- Lid over the bay at the front of a rover where two chains run. It keeps out stones, spray and fingers, and comes off for chain service.
- The bay is 388 mm wide between the side plates, which rise past the lid. It runs 171 mm from the outer face of a low front wall to a high rear wall.
- Support: the front wall's top edge and two bulkheads at the same height, 8 mm thick, centred 99 mm each side of the middle. Each has M4 threads 11 and 146 mm behind the front wall's outer face.
- A 2 mm rubber sheet under the lid is squeezed to 1.6 mm and wipes the walls around it.
- A hand may lean on it with 100 N.
- Damp and dirty. 50 a year.

This lid carries almost nothing, so the lightest plain plate that stays flat will do. I laser cut it from 3 mm 5052, which resists the damp, and leave it unfolded.

The longest free span is the 190 mm between the bulkheads. A 100 N hand in the middle bends a strip 170 mm wide by about 0.5 mm. The lid gives more outside the bulkheads, where it overhangs by 89.5 mm. The same hand on a side edge, without counting the front wall's help, bends the strip by 100 × 89.5² × (190 + 89.5) / (3 × 70,000 × 382.5) = 2.8 mm. The stress there is 100 × 89.5 / 255 = 35 MPa, far below the 160 MPa or so at which 5052-H32 yields. The edge springs back, so ribs or folded edges aren't needed.

The plate measures 385 × 169.5 mm. That leaves 1.5 mm to each side plate and to the rear wall, so it drops in despite welding distortion, and the rubber closes the gap. In front it ends flush with the low wall.

Four 4.5 mm holes match the bulkheads' threads. No other fixing holds the lid.

CAD program (CadQuery, mm):

```python
"""Drive cover. x = 0 is the middle of the bay and y runs to the rear; the front wall's outer face lies at y = -579, its top edge at z = 256."""

import cadquery as cq

CLEAR = {2.5: 2.9, 3: 3.4, 4: 4.5, 5: 5.5, 6: 6.6, 8: 9, 10: 11, 12: 13.5}
RUBBER_T = 2
RUBBER_GAP = 0.8 * RUBBER_T

AXLE_Y = 338
BODY_FRONT = -416
SHEET = 3
TUB_HALF = 200
SIDE_T = 6
TUB_FRONT = -579
TUB_NOSE = 256
TUB_IN = TUB_HALF - SIDE_T
BODY_PLAY = 5
FRAME_FRONT = BODY_FRONT + SHEET + BODY_PLAY
BULKHEAD_XS, COVER_SCREW_US = (95, 103), (95, 230)
COVER_Z = TUB_NOSE + RUBBER_GAP
COVER_SCREWS = [(s * sum(BULKHEAD_XS) / 2, -AXLE_Y - u) for s in (-1, 1) for u in COVER_SCREW_US]

cover = (
    cq.Workplane("XY", origin=(0, TUB_FRONT, COVER_Z))
    .box(2 * (TUB_IN - 1.5), FRAME_FRONT - 1.5 - TUB_FRONT, SHEET, centered=(True, False, False))
    .edges("|Z")
    .fillet(2)
    .faces(">Z")
    .workplane(origin=(0, 0, 0))
    .pushPoints(COVER_SCREWS)
    .hole(CLEAR[4])
)

result = cover
```
